A laboratory furnace stands in a frame of slotted profiles, 60 mm wide. Where one profile butts squarely against another, a bracket in the corner is the only tie.

- It bears on two faces at 90°. Each has two slots, 15 mm either side of its middle, with M6 nuts in pairs 30 mm apart along the slot.
- Measured from the corner, each bracket must hold 42 N m. A push of 220 N at the portal's top tips the machine, and each post takes half of it over half its free height: 110 N x 0.38 m.
- Under the portal's top rail the furnace rises close to one leg. From 69 mm out, nothing may stand more than 12 mm off the rail, screw heads included.
- It may not overhang the profile's sides.
- The frame is earthed through its corners: the nuts bite through the profiles' anodised skin, and the bracket must carry the earth from screw to screw.
- Indoor use, 300 a year, no tooling of its own.

Three hundred identical corners a year suit a constant section. Extruding this one would take a die of its own, so a water jet cuts the braced angle from 60 mm plate in 6061-T6. It stays bare, as an anodised skin would insulate the screw heads and break the frame's earth. The two bearing faces are milled square and the ends to a length of 58 mm; then it is drilled and tumbled. The length leaves 1 mm free at each side of the 60 mm profile.

Each leg is 78 mm long and 6 mm thick, with four 6.6 mm holes, 40 and 70 mm from the corner. That matches the nuts' 30 mm spacing and the slots.

A diagonal web, 4.2 mm thick, closes a hollow triangle in the corner, so the legs bend only beyond it. It meets each leg at 31 mm, which leaves about 3 mm to the first screw heads.

The screws pull at 55 mm on average: 42 N m / 0.055 m = 760 N. At the web's end that gives 760 x 24 / (58 x 6² / 6) = 52 N/mm², well within the alloy's strength.

Over the furnace only the flat leg and its button heads remain, 9.3 mm high against the 12 mm allowed.

CAD program (OpenSCAD, mm):

```openscad
// Angle bracket.

$fn = 96;
eps = 0.01;

SIDES = [-1, 1];
SLOT_OFF = 15;
ANGLE_LEG = 78;
ANGLE_T = 6;
ANGLE_W = 58;
ANGLE_HOLES = [40, 70];
CLEAR_M6 = 6.6;

GUSSET_OUT = 31;    // where the gusset's outer face meets the legs
GUSSET_IN = 25;     // where its inner face meets them
LEG_R = 2;
WINDOW_R = 1.5;

// The legs and gusset; the corners on the two outer faces stay sharp.
module legs() {
    intersection() {
        offset(r = -LEG_R) offset(r = 2 * LEG_R) offset(delta = -LEG_R)
            polygon([
                [-ANGLE_T, -ANGLE_T],
                [ANGLE_LEG, -ANGLE_T],
                [ANGLE_LEG, ANGLE_T],
                [GUSSET_OUT, ANGLE_T],
                [ANGLE_T, GUSSET_OUT],
                [ANGLE_T, ANGLE_LEG],
                [-ANGLE_T, ANGLE_LEG]
            ]);
        square(ANGLE_LEG + 1);
    }
}

// The triangular opening between the legs and the gusset.
module window() {
    offset(r = WINDOW_R) offset(delta = -WINDOW_R)
        polygon([[ANGLE_T, ANGLE_T], [GUSSET_IN, ANGLE_T], [ANGLE_T, GUSSET_IN]]);
}

// A hole up through a leg's thickness.
module drill(d, depth) {
    translate([0, 0, -eps])
        cylinder(d = d, h = depth + 2 * eps);
}

difference() {
    linear_extrude(height = ANGLE_W, center = true)
        difference() {
            legs();
            window();
        }

    for (u = ANGLE_HOLES, s = SIDES) {
        translate([u, 0, s * SLOT_OFF])
            rotate([-90, 0, 0])
                drill(CLEAR_M6, ANGLE_T);
        translate([0, u, s * SLOT_OFF])
            rotate([0, 90, 0])
                drill(CLEAR_M6, ANGLE_T);
    }
}
```
